One part at the tail of a racing quadcopter must carry its aerials. 2,000 a year, outdoors, light.

Datum: midway between two posts, on the floor plate's top face; y forward, z up.
- Posts: 5 mm, knurled (under 5.3 mm over the crests), at x = ±11, 32 mm tall between floor and top plate. The top plate ends at y = −4.8, but between the posts a round-ended notch about 14 mm wide runs forward to y = 4.6 and leaves room for the video antenna's nut.
- Video socket: 6.35 mm barrel, 9.5 mm long; flange 16 × 5.7 × 2.2 mm with two M2.5 threads 12.2 mm apart. The antenna's nut needs 5.6 mm of free barrel. The aircraft flies 30 to 40° nose down, and the antenna should stand upright then.
- Control aerial: a crosswise rod 146 mm long, with 3.0 mm necks from 8.7 to 11.4 mm each side of centre. A block at its middle, 5.4 mm high and up to 6.0 mm wide, reaches 2.7 mm behind the rod's axis and 5.2 mm ahead of it; from there a 2.6 mm stem runs on to 11.5 mm ahead of the axis and carries the lead. It is changed by hand without tools.
- A place for a satellite receiver, 16 mm square and 5 mm thick, open to the sky.

Sleeves, a tilted socket face, a tray and spring fingers in one piece would need a mould with several slides. For 2,000 a year I print it in PA12, which is tough and springy.

Two sleeves with 5.3 mm bores, notched on the inside where the socket goes in, run the full 32 mm of the posts, so the plates trap the mount and it needs no screws of its own. The socket's face leans back 35°. Its wall is 3 mm, which leaves 9.5 − 3 = 6.5 mm of barrel free, and the flange screws are sunk 1.5 mm, clear of the antenna's nut.

The rod snaps in from below. Each side wall has a 2.5 mm slot leading to a round seat for the 3.0 mm neck. Slits free a finger beside the slot, 2.2 mm thick and 12 mm long down to the seat. It bends 0.5 mm, a strain of 1.5 × 2.2 × 0.5/12² = 1.1%, which nylon takes repeatedly. Without the slits the short, stiff wall would have to give.

Between the walls lies an open tray, 17.8 mm wide, for the receiver.

The part in CadQuery (millimetres):

```python
"""Tail mount. The origin is the middle of the aircraft: the brief's datum lies at y = -87.5, z = 5.5."""

import math
import cadquery as cq

BOTTOM_T = 2.5
ARM_T = 6
MIDDLE_T = 2
STANDOFF_L = 24
Z_BOTTOM = 3
Z_ARM = Z_BOTTOM + BOTTOM_T
Z_MIDDLE = Z_ARM + ARM_T
Z_DECK = Z_MIDDLE + MIDDLE_T
Z_TOP = Z_DECK + STANDOFF_L
TAIL_STANDOFF_L = Z_TOP - Z_ARM
TAIL_AT = (11, -87.5)
EYE_BORE = 5.3
TAIL_W, TAIL_WALL, TAIL_FOOT, CRADLE_H, SLEEVE_D = 21.6, 1.9, 8.5, 12.3, 7.6
SMA_AT, SMA_TILT, SMA_WALL = (-94.4, 35.5), 35, 3  # SMA jack, 1/4-36, two-hole flange
SMA_D, SMA_L, SMA_HOLES, SMA_FLANGE = 6.35, 9.5, 12.2, (16, 5.7, 2.2)  # 6.5 of the barrel stands free, where MIL-STD-348 asks 5.54
SMA_SINK = (5, 1.5)
SMA_NOTCH = 4.4
TAIL_HOOD, HOOD_T = [(SMA_NOTCH / 2, -91.55, 0), (3.2, -89.6, 3), (7.6, -86.8, 0), (TAIL_AT[0], -86.8, 0), (TAIL_AT[0], -91.55, 0)], 3  # x, y
TAIL_SIDE = [(TAIL_AT[1], Z_ARM, 0), (TAIL_AT[1], Z_TOP, 0), (-91.55, Z_TOP, 0), (-98.5, 32.63, 0), (-120, 24.6, 1), (-120, TAIL_FOOT, 2),
             (-102, TAIL_FOOT, 1), (-100.5, 11, 1), (-95.5, 11, 1), (-92, Z_ARM, 0)]
TAIL_TRAY = [*TAIL_SIDE[3:6], (-117.4, TAIL_FOOT, 0), (-117.4, 16.5, 0), (-100.5, 22.8, 0), (-100.5, 28.5, 0), (-98.5, 30.5, 0)]
TRAY_AT, TRAY_TILT, TRAY_L, TRAY_R = (-107.9, 22.1), 20.5, 21.3, 2
TAIL_SWELL = 1.2
TAIL_PLAN = [(TAIL_W / 2 + 0.4, -80, 0), (TAIL_W / 2 + 0.4, -91.5, 5), (TAIL_W / 2 + TAIL_SWELL, -96, 15), (TAIL_W / 2, -105, 30), (TAIL_W / 2, -119, 0.8),
             (0, -120.5, 50)]  # x, y
TAIL_CRADLE = [(3.8, -104.3, 0), (6.1, -102, 0), (TAIL_W / 2 - 1, -102, 0), (TAIL_W / 2 - 1, -109, 0), (1.8, -109, 0), (1.8, -107, 0), (3.8, -107, 0)]  # x, y
DIPOLE_AT = (-114.5, 12.2)
DIPOLE_NECK = 3
DIPOLE_SLOT = 2.5
FINGER_T, FINGER_SLIT, FINGER_ROOM, FINGER_ROOT = 2.2, 0.8, 1.3, 12
FINGER_GAP = 0.5  # each finger lies back from the wall's inner face, and so passes the tray's floor


def rounded(corners, workplane):
    """A closed outline from (x, y, corner radius) points."""
    bends = []
    for (ax, ay, _), (x, y, r), (bx, by, _) in zip(corners[-1:] + corners, corners, corners[1:] + corners[:1]):
        corner = cq.Vector(x, y)
        back, ahead = (cq.Vector(ax, ay) - corner).normalized(), (cq.Vector(bx, by) - corner).normalized()
        half = math.acos(max(-1, back.dot(ahead))) / 2
        leg = r / math.tan(half)
        middle = corner + (back + ahead).normalized() * (r / math.sin(half) - r) if r else corner
        bends.append((corner + back * leg, middle, corner + ahead * leg))
    last = bends[-1][2]
    outline = workplane.moveTo(last.x, last.y)
    for start, middle, end in bends:
        outline = outline.lineTo(start.x, start.y)
        if (end - start).Length > 1e-6:
            outline = outline.threePointArc(middle, end)
    return outline.close()


def across(half):
    """The right half, and its mirror image."""
    return half + [(-x, y, r) for x, y, r in half[::-1] if x]


def two(at):
    return [(-at[0], at[1]), at]


SMA_FACE = cq.Plane(cq.Location((0, *SMA_AT), (SMA_TILT, 0, 0)))
TRAY_FACE = cq.Plane(cq.Location((0, *TRAY_AT), (TRAY_TILT, 0, 0)))

mount = rounded(TAIL_TRAY, cq.Workplane("YZ")).extrude(TAIL_W / 2 - 1, both=True)
tray = rounded(
    across([(TAIL_W / 2 - TAIL_WALL, -TRAY_L / 2, TRAY_R), (TAIL_W / 2 - TAIL_WALL, TRAY_L / 2, TRAY_R)]),
    cq.Workplane(TRAY_FACE),
).val()
mount = mount.cut(cq.Workplane(obj=cq.Solid.extrudeLinear(tray, [], cq.Vector(0, 0, Z_TOP))))
for x in (-TAIL_W / 2 - TAIL_SWELL, TAIL_W / 2 - TAIL_WALL):
    mount = mount.union(rounded(TAIL_SIDE, cq.Workplane("YZ", origin=(x, 0, 0))).extrude(TAIL_WALL + TAIL_SWELL))
mount = mount.union(cq.Workplane(SMA_FACE).center(0, -0.75).rect(TAIL_W - 2, 8.5).extrude(-SMA_WALL))
for side in (1, -1):  # cradle of the dipole, and hood over the socket's flange
    cradle = rounded([(side * x, y, r) for x, y, r in TAIL_CRADLE], cq.Workplane("XY", origin=(0, 0, TAIL_FOOT))).extrude(CRADLE_H)
    hood = rounded([(side * x, y, r) for x, y, r in TAIL_HOOD], cq.Workplane("XY", origin=(0, 0, Z_TOP - HOOD_T))).extrude(HOOD_T)
    mount = mount.union(cradle).union(hood)
mount = mount.intersect(rounded(across(TAIL_PLAN), cq.Workplane("XY")).extrude(Z_TOP))

sleeves = cq.Workplane("XY", origin=(0, 0, Z_ARM)).pushPoints(two(TAIL_AT)).circle(SLEEVE_D / 2).extrude(TAIL_STANDOFF_L)
bores = cq.Workplane("XY", origin=(0, 0, Z_ARM)).pushPoints(two(TAIL_AT)).circle(EYE_BORE / 2).extrude(TAIL_STANDOFF_L)
mount = mount.union(sleeves).cut(bores)

mount = (
    mount
    .cut(cq.Workplane(SMA_FACE).circle(SMA_D / 2 + 0.15).extrude(-SMA_WALL))
    .cut(cq.Workplane(SMA_FACE).rect(SMA_NOTCH, SMA_D, centered=(True, False)).extrude(SMA_WALL, both=True))
    .cut(cq.Workplane(SMA_FACE).rect(SMA_HOLES, SMA_SINK[0] - 1.6).extrude(-SMA_SINK[1]))
    .copyWorkplane(cq.Workplane(SMA_FACE))
    .pushPoints([(-SMA_HOLES / 2, 0), (SMA_HOLES / 2, 0)])
    .cboreHole(2.8, SMA_SINK[0], SMA_SINK[1], SMA_WALL)
)
# the socket's way in, past the sleeves
mount = mount.cut(
    cq.Workplane(SMA_FACE).workplane(offset=-SMA_WALL).rect(TAIL_W - 2 * TAIL_WALL, SMA_FLANGE[1] + 1).extrude(-2 * SMA_L)
)

for side in (1, -1):  # the dipole snaps in from below
    snap = (
        cq.Workplane("YZ", origin=(side * (TAIL_W - TAIL_WALL) / 2, *DIPOLE_AT))
        .circle(DIPOLE_NECK / 2 + 0.05)
        .extrude(TAIL_WALL / 2, both=True)
        .moveTo(0, -2.5)
        .rect(DIPOLE_SLOT, 5)
        .extrude(TAIL_WALL / 2, both=True)
        .polyline([(DIPOLE_SLOT / 2 + 0.6, -4), (DIPOLE_SLOT / 2, -2.2), (-DIPOLE_SLOT / 2, -2.2), (-DIPOLE_SLOT / 2 - 0.6, -4)])
        .close()
        .extrude(TAIL_WALL / 2, both=True)
        .moveTo(DIPOLE_NECK / 2 - FINGER_SLIT / 2, FINGER_ROOT / 2)
        .slot2D(FINGER_ROOT, FINGER_SLIT, 90)
        .extrude(TAIL_WALL / 2, both=True)
        .moveTo(DIPOLE_NECK / 2 + FINGER_T + FINGER_ROOM / 2, 0)
        .slot2D(2 * FINGER_ROOT, FINGER_ROOM, 90)
        .extrude(TAIL_WALL / 2, both=True)
    )
    gap = (
        cq.Workplane("XY", origin=(side * (TAIL_W - 2 * TAIL_WALL + FINGER_GAP) / 2,
                                   DIPOLE_AT[0] + DIPOLE_NECK / 2 - FINGER_SLIT, DIPOLE_AT[1] + FINGER_ROOT))
        .rect(FINGER_GAP, FINGER_SLIT + FINGER_T + FINGER_ROOM, centered=(True, False))
        .extrude(-2 * FINGER_ROOT)
    )
    mount = mount.cut(snap).cut(gap)

result = mount
```
